Between the nose and the body tube of a small drone, 50 of which are built a year, a ring fills the gap in the skin and carries the airspeed probe. With X forward along the axis, it slips over the nose's 109.6 mm spigot, which behind X −41 is open 40 mm wide at top and bottom, and is held between faces at X −25 and −61; the nose's face has a slot at the top, 8.4 mm wide, 3.2 deep and reaching 57.7 mm from the axis, to keep the ring from turning. The probe's 6.4 mm stem enters at the top at X −45, two 4 mm rain drains leave the spigot at X −30.7, 240° and 290° clockwise from the top as seen from behind, 18 mm bosses of the fin brackets stand at top and bottom at X −68 and may shift 0.4 mm, and the brackets pass over the ring 61.5 mm from the axis.

Load is slight, so the shape follows the fits. I print the ring in PA12 powder, axis upright, which keeps it round and gives the key and the cross holes without further work.

It is 36 mm long. Both ends bear on the spigot with 0.2 mm of play a side, and the middle is relieved to 57.6 mm radius to save mass. That relief would let drain water run round inside the ring, so a boss fills it at each drain, with a 5 mm hole over the spigot's 4 mm one. The boss's flat end still stands 0.3 to 0.5 mm off the spigot, and water that creeps through could get inside by the spigot's openings. So fit the ring while the nose is still empty. At each drain, hold a fingertip over the spigot's hole from inside, or the sealant runs into the nose and not into the gap; press silicone sealant in through the ring's hole until the gap is full, then clear the drain with a 4 mm rod and wipe the inside before it sets.

An 8 mm key enters the nose's slot and sets the probe upright. The probe's hole is 6.6 mm, for bonding. The rear edge is notched to 18.8 mm diameter round the bracket bosses, which leaves them their 0.4 mm of float.

Outside there are seven rounded ribs. Their crests lie 61.2 mm from the axis, 0.3 under the brackets.

The model, in CadQuery:

```python
"""Ribbed band."""

import cadquery as cq

SKIN_R = 60
WALL = 2.4
LAND_R = 55
PLAY = 0.2
BOSS_R, BOSS_D = 47, 9  # inner end of the drain holes and notches, width of the drain bosses
NOSE_X = -25
TUBE_X = -61
BAND_RIBS, BAND_RIB_H = 7, 1.2
KEY_W, KEY_L, KEY_R = 8, 3, 57.5  # key between band and nose
SIDES = (0, 180)
DRAIN_D, DRAIN_TURNS = 4, (240, 290)  # rain drains in the nose's spigot: diameter, degrees about X from the top, +Z
SPINDLE_X = -68
PILOT_BOSS_D = 18
TOWER_FLOAT = 0.4  # the fin brackets' bosses may shift this far to each side
PROBE_Z = 68
STEM_X = -45
STEM_D = 6.4
STEM_Z = 52
CUP_X = 0.5
SERVO_TAB_Z = -10
SPLINE_Z = (0.5, 4)
HORN_T = 4.5
BALL_STAND = 9
BALL_X = CUP_X - BALL_STAND
HEAD_SERVO_X = BALL_X - BALL_STAND - HORN_T - SPLINE_Z[0]
BULKHEAD_X = HEAD_SERVO_X + SERVO_TAB_Z
DRAIN_X = BULKHEAD_X + DRAIN_D / 2 - PLAY


def post(x, d, z, turn=0):
    """A radial cylinder at station x, between two radii, turned about X from the top."""
    return (
        cq.Workplane("XY", origin=(x, 0, z[0]))
        .circle(d / 2)
        .extrude(z[1] - z[0])
        .rotate((0, 0, 0), (1, 0, 0), turn)
    )


pitch = (NOSE_X - TUBE_X) / BAND_RIBS
inner, root = SKIN_R - WALL, SKIN_R - PLAY

profile = cq.Workplane("XY").moveTo(TUBE_X, root)
for k in range(BAND_RIBS):
    x = TUBE_X + k * pitch
    profile = profile.threePointArc((x + pitch / 2, SKIN_R + BAND_RIB_H), (x + pitch, root))
band = (
    profile.lineTo(NOSE_X, LAND_R)
    .lineTo(NOSE_X - 5, LAND_R)
    .lineTo(NOSE_X - 8, inner)
    .lineTo(TUBE_X + 18, inner)
    .lineTo(TUBE_X + 15, LAND_R)
    .lineTo(TUBE_X, LAND_R)
    .close()
    .revolve(360, (0, 0), (1, 0))
)

key = cq.Workplane("XY", origin=(NOSE_X - 1, 0, LAND_R + PLAY)).box(
    KEY_L + 1, KEY_W, KEY_R - LAND_R - PLAY, centered=(False, True, False)
)
band = band.union(key)
band = band.cut(post(STEM_X, STEM_D + PLAY, (STEM_Z, PROBE_Z)))

for turn in DRAIN_TURNS:
    band = band.union(post(DRAIN_X, BOSS_D, (LAND_R + PLAY / 2, inner + 1), turn))
for turn in DRAIN_TURNS:
    band = band.cut(post(DRAIN_X, DRAIN_D + 1, (BOSS_R, PROBE_Z), turn))
for turn in SIDES:
    band = band.cut(post(SPINDLE_X, PILOT_BOSS_D + 2 * TOWER_FLOAT, (BOSS_R, PROBE_Z), turn))

result = band
```
